Gas and ozone equipment hangs on the left of a machine frame in this housing, which separate front and rear covers and a lift-off side panel of 110 N close (40 a year). With y rearward from the machine's middle and z up from the floor, M6 screws meet the frame at y -250, 0 and 250, z 150 and 1037; the room is y -325 to 360, z 135 to 1068 and 204 outward, and the panel hooks on and seals 176 out. Inside go an estimated 250 N, centred 100 out: an ozone generator that draws air from below at the front, air valves, a cable duct, an ozone destructor on the floor, and a gas plate 10 off the wall on pressed-in standoffs of 12, fixed at y 30 and 340, z 345 and 530, whose units are unscrewed from the frame's side; gas lines cross at y 50 to 250, z 620 to 670, and looms at (95, 750) and (35, 777.5). A bar inside, to which looms are tied, is screwed on through the wall at (285, 550) and (35, 735); on the frame's side the wall carries the gas lines' comb, at (20, 593) and (285, 593), and a second cable duct, at (-195, 777.5) and (-55, 777.5).

One sheet of 304, 2 thick, makes wall, roof and floor: it is laser-cut and folded to a C, 677 long, 929 high and 176 deep. Front and rear stay open for the separate covers.

Return lips of 20 along roof and floor are folded first. They stiffen the long free edges and give the side panel's seal and hooks a seat; the upper one is notched for two hook eyes and a switch tab.

Equipment and panel pull on the upper three screws with (250 × 0.1 + 110 × 0.2) / 0.887 = 53 N in all, so plain 6.6 holes in the wall suffice.

A window of 245 x 140 passes the gas lines, and two holes of 50 the looms. Twelve holes of 12 let a key reach the gas units' screws from the frame's side. Seven slots of 66 x 5 in the floor feed the generator with about 2300 mm² of air inlet. M4 parts get rivet nuts, as 2 mm holds under three turns.

CAD program (FreeCAD, mm):

```python
"""Gas box. The origin is the middle of the wall's face on the frame, at y 17.5, z 601.5 in the machine; x runs to the front, y up and z outward."""

import FreeCAD as App
import Part
from FreeCAD import Vector

UP, DOWN, RIGHT, LEFT = (Vector(*v) for v in ((0, 0, 1), (0, 0, -1), (1, 0, 0), (-1, 0, 0)))
SIDES = (-1, 1)
CLEAR = {3: 3.4, 4: 4.5, 5: 5.5, 6: 6.6, 8: 9}  # clearance holes
RIVET_NUT = {4: (6, 8.3, 11), 5: (7, 10, 12), 6: (9, 12, 14)}  # countersunk rivet nuts: hole, head, length as set
STANDOFF_HOLE = {3: 4.2, 5: 7.1}  # self-clinching standoffs
HALF = 380  # half the centre cabinet's width and depth
TUBE = 50
FRAME_BOTTOM = 125
FRAME_TOP = 1062
LOW_RAIL_Z, TOP_RAIL_Z = FRAME_BOTTOM + TUBE / 2, FRAME_TOP - TUBE / 2
SIDE_HOLES = (-250, 0, 250)
SHEET = 2  # inside bend radius: one thickness
SIDE_FRONT = -325
SIDE_BACK = 360
SIDE_BOTTOM = 135
SIDE_TOP = 1068
SIDE_H = SIDE_TOP - SIDE_BOTTOM
SIDE_D = SIDE_BACK - SIDE_FRONT
SIDE_MID_Y = SIDE_FRONT + SIDE_D / 2
SIDE_MID_Z = SIDE_BOTTOM + SIDE_H / 2
BOX_DEPTH = 176
BOX_LIP = 20
WALL_X = HALF + SHEET
HOOK_SPAN = 340
EYE = (30, 76)
SWITCH_TAB, TAB_LET_IN, PANEL_SWITCH_Y = (26, 36, 3), 6, -282
EYE_Z = SIDE_TOP - SHEET - BOX_LIP + TAB_LET_IN - EYE[1] / 2
GROMMET_HOLE, GROMMETS_AT = 50, ((95, 750), (35, 777.5))  # y, z
VENT_SLOT, VENT_SLOTS, VENT_PITCH = (66, 5, 2), 7, 10
GENERATOR_AIR_AT = (-500, -230)  # slots in the gas box's floor, under the generator's intake
GAS_WINDOW_Y, GAS_WINDOW_Z, ACCESS_D = (30, 275), (550, 690), 12
VENT_PORT = (-70, 50)
PURGE_PORT = (-55, 90)
GASKET = 0.7
GLAND_L = 28
TAIL = GASKET + GLAND_L
VALVE_PORT = 28.5
VALVE_Z = (620, 650, 650, 620)
CRADLE_POST = 35
GAS_PLATE_Y, GAS_PLATE_Z, STANDOFF = (20, 350), (335, 540), 12
VENT_Y = VENT_PORT[1]
PURGE_Y = PURGE_PORT[1]
CARRIER_Y = (130, 170, 210, 250)
MFC_L, MFC_HOLES = 124, (69, 18)
MFC_Z = VALVE_Z[3] - VALVE_PORT - 2 * TAIL - MFC_L / 2
CLIP_SPINE = (583, 603)
OZONE_X = -495
DESTRUCTOR_Y = 310
AIR_Z, ISLAND_Y, REGULATOR_Y = 920, 95, 270
WALL_DUCT_L = 220
WALL_DUCT_FRONT = -235
DUCT_END = 40
GAS_TOP_DUCT_AT = (-160, 975)  # y, z
BAR_THREAD = 5
GAS_BAR_Y = (285, 35)
GAS_BAR_Z = (550, 735)


def facing(point, way):
    """A place whose z looks along way; if that is level, its y is up."""
    x_dir = UP.cross(way) if abs(way.z) < 0.5 else RIGHT
    return App.Placement(Vector(*point), App.Rotation(x_dir, way.cross(x_dir), way, "ZXY"))


def shift(x, y, z=0):
    return App.Placement(Vector(x, y, z), App.Rotation())


def corners(width, height):
    return [shift(i * width / 2, j * height / 2) for i in SIDES for j in SIDES]


def on(place, spots):
    return [place * spot for spot in spots]


def duct_holes(length):
    return [shift(i * (length / 2 - DUCT_END), 0) for i in SIDES]


PANEL_SWITCH = facing((-(HALF + BOX_DEPTH - SHEET), PANEL_SWITCH_Y, SIDE_TOP - SHEET - BOX_LIP + TAB_LET_IN - SWITCH_TAB[1] / 2), RIGHT)
BOX = facing((-HALF, SIDE_MID_Y, SIDE_MID_Z), LEFT)
BOX_SCREWS = [facing((-WALL_X, y, z), LEFT) for z in (LOW_RAIL_Z, TOP_RAIL_Z) for y in SIDE_HOLES]
HOOK_EYES = [BOX * shift(j * HOOK_SPAN / 2, EYE_Z - SIDE_MID_Z, BOX_DEPTH) for j in SIDES]
GROMMETS = [facing((-(HALF + SHEET / 2), y, z), LEFT) for y, z in GROMMETS_AT]
MFC_SCREWS = [facing((-HALF - STANDOFF, y + i * MFC_HOLES[1] / 2, MFC_Z + i * MFC_HOLES[0] / 2), RIGHT)
              for y in (*CARRIER_Y, PURGE_Y) for i in SIDES]
VENT_SCREWS = [facing((-HALF - STANDOFF, VENT_Y + 9 * i, MFC_Z + MFC_L / 2 - VALVE_PORT + 9 * i), RIGHT) for i in SIDES]
GAS_PLATE_W, GAS_PLATE_H = (b - a for a, b in (GAS_PLATE_Y, GAS_PLATE_Z))
DESTRUCTOR_SCREW = facing((OZONE_X + CRADLE_POST, DESTRUCTOR_Y, SIDE_BOTTOM + SHEET), DOWN)
ISLAND_AT, REGULATOR_AT = (facing((-WALL_X, y, AIR_Z), LEFT) for y in (ISLAND_Y, REGULATOR_Y))
ISLAND_HOLES, REGULATOR_HOLES = corners(176, 50), [shift(15 * i, 66) for i in SIDES]
AIR_NUTS = on(ISLAND_AT, ISLAND_HOLES) + on(REGULATOR_AT, REGULATOR_HOLES)
STANDOFFS = on(facing((-HALF, sum(GAS_PLATE_Y) / 2, sum(GAS_PLATE_Z) / 2), LEFT), corners(GAS_PLATE_W - 20, GAS_PLATE_H - 20))
WALL_DUCTS = [facing((-HALF, WALL_DUCT_FRONT + WALL_DUCT_L / 2, GROMMETS_AT[1][1]), RIGHT),
              facing((-WALL_X, *GAS_TOP_DUCT_AT), LEFT)]
DUCT_NUTS = [duct * hole for duct in WALL_DUCTS for hole in duct_holes(WALL_DUCT_L)]
COMB_NUTS = [facing((-HALF, y + 10 * i, sum(CLIP_SPINE) / 2), RIGHT) for i, y in zip(SIDES, GAS_WINDOW_Y)]
GAS_BAR_SCREWS = [facing((-HALF, y, z), RIGHT) for y, z in zip(GAS_BAR_Y, GAS_BAR_Z)]


def placed(shape, at):
    return [shape.transformed(place.toMatrix()) for place in at]


def block(x, y, low, high):
    """A box centred on the z axis."""
    return Part.makeBox(x, y, high - low, Vector(-x / 2, -y / 2, low))


def bore(d, low, high, at):
    return placed(Part.makeCylinder(d / 2, high - low, Vector(0, 0, low)), at)


def window(width, height, corner, low, high, at):
    pad = block(width, height, low, high)
    pad = pad.makeFillet(corner, [e for e in pad.Edges if e.BoundBox.ZLength > 1])
    return placed(pad, at)


def rivet_nut_seat(d, at, wall):
    hole, head, _ = RIVET_NUT[d]
    lead = (head - hole) / 2
    shank = Part.makeCylinder(hole / 2, wall - lead, Vector(0, 0, -wall))
    mouth = Part.makeCone(hole / 2, head / 2, lead, Vector(0, 0, -lead))
    return placed(shank.fuse(mouth), at)


def fold(width, height, depth, lip, sheet=SHEET):
    """A channel, open at its x ends, with its outer face on z = 0. The flanges at its y ends run toward +z and carry the return lips."""
    outside = block(width, height, 0, depth)
    outside = outside.makeFillet(2 * sheet, [e for e in outside.Edges if e.BoundBox.XLength > 1])
    inside = block(width, height - 2 * sheet, sheet, depth - sheet)
    inside = inside.makeFillet(sheet, [e for e in inside.Edges if e.BoundBox.XLength > 1])
    opening = block(width, height - 2 * lip, depth - 2 * sheet, depth)
    return outside.cut(inside).cut(opening).removeSplitter()


def vent_slots(grille):
    slots = [grille * shift(0, VENT_PITCH * (k - VENT_SLOTS // 2)) for k in range(VENT_SLOTS)]
    return window(*VENT_SLOT, -SHEET, 0, slots)


box = fold(SIDE_D - 4 * SHEET, SIDE_H - 2 * SHEET, BOX_DEPTH, BOX_LIP)

# openings, in the machine's frame
openings = bore(CLEAR[6], -SHEET, 0, BOX_SCREWS)
openings += bore(STANDOFF_HOLE[5], 0, SHEET, STANDOFFS)
openings += bore(GROMMET_HOLE, -SHEET, SHEET, GROMMETS)
openings += window(*SWITCH_TAB[:2], 1, -SHEET, 0, [PANEL_SWITCH])  # locates the switch's tab for welding
openings += window(*EYE, 1, -SHEET, 0, HOOK_EYES)
middle = facing((-HALF, sum(GAS_WINDOW_Y) / 2, sum(GAS_WINDOW_Z) / 2), LEFT)
openings += window(GAS_WINDOW_Y[1] - GAS_WINDOW_Y[0], GAS_WINDOW_Z[1] - GAS_WINDOW_Z[0], 10, 0, SHEET, [middle])
openings += rivet_nut_seat(4, AIR_NUTS + COMB_NUTS + DUCT_NUTS, SHEET)
openings += bore(CLEAR[BAR_THREAD], -SHEET, 0, GAS_BAR_SCREWS)
openings += bore(ACCESS_D, 0, STANDOFF, MFC_SCREWS + VENT_SCREWS)  # a key reaches the screws of flow controllers and vent valve from the frame's side
openings += bore(CLEAR[6], -SHEET, 0, [DESTRUCTOR_SCREW])
openings += vent_slots(shift(*GENERATOR_AIR_AT, SIDE_BOTTOM + 2 * SHEET))

to_box = BOX.inverse().toMatrix()
result = box.cut([opening.transformed(to_box) for opening in openings]).removeSplitter()
Part.show(result)
```
